A lifting boom is raised by a hydraulic cylinder on each side, whose eye sits in a fork. This part is the fork's inner support for the pin.

- Pin: 30 mm, straight through both sides of the boom.
- The boom's side plate has its outer face 85 mm from the middle plane, and a lobe of 45 mm radius round the pin.
- The cylinder's eye is 50 mm wide, centred 140 mm from the middle plane; it needs 0.5 mm of play.
- A plate across the fork lies 40 mm above the pin's axis.
- The cylinder can push 77 kN; this support takes half.
- The pin must line up through all its supports after fabrication.
- 240 a year, outdoors.

Between the side plate at 85 mm and the eye's face at 115 mm there are 30 mm, less the play: the boss is 29.5 mm long and fills the space, so it also keeps the eye in its place.

It is turned from thick-walled S355 tube, 64 mm outside with a 30 mm bore. The bore is finished to size after welding, because welding would pull a finished one out of line with the other supports. With a 1 mm lead-in at each end, 27.5 mm of bore bears: 38,500 / (30 × 27.5) = 47 MPa. The outer radius of 32 mm leaves 13 mm of the side plate's lobe for the fillet and 8 mm under the plate above.

CAD program (FreeCAD, mm):

```python
"""Fork boss. z runs outward along the pin's axis; z = 0 is the side plate's outer face, 85 from the boom's middle plane."""

import FreeCAD as App
import Part
from FreeCAD import Vector

OUTER = (140, 180, -340, 1040)
CHEEK_T = 15
CHEEK_X = OUTER[0] / 2
CHEEK_HALF = CHEEK_X + CHEEK_T
LIFT_X = 140
LIFT_EYE = 50
SIDE_PLAY = 0.5  # each side, of whatever turns in a welded fork
PIN_D = 30

bore = PIN_D
outside = 64
low = 0
high = LIFT_X - LIFT_EYE / 2 - SIDE_PLAY - CHEEK_HALF

inner, outer = bore / 2, outside / 2
part = Part.makeCylinder(outer, high - low, Vector(0, 0, low))
part = part.cut(Part.makeCylinder(inner, high - low, Vector(0, 0, low)))
rims = [e for e in part.Edges if isinstance(e.Curve, Part.Circle)]
part = part.makeChamfer(1, rims)

result = part
Part.show(result)
```
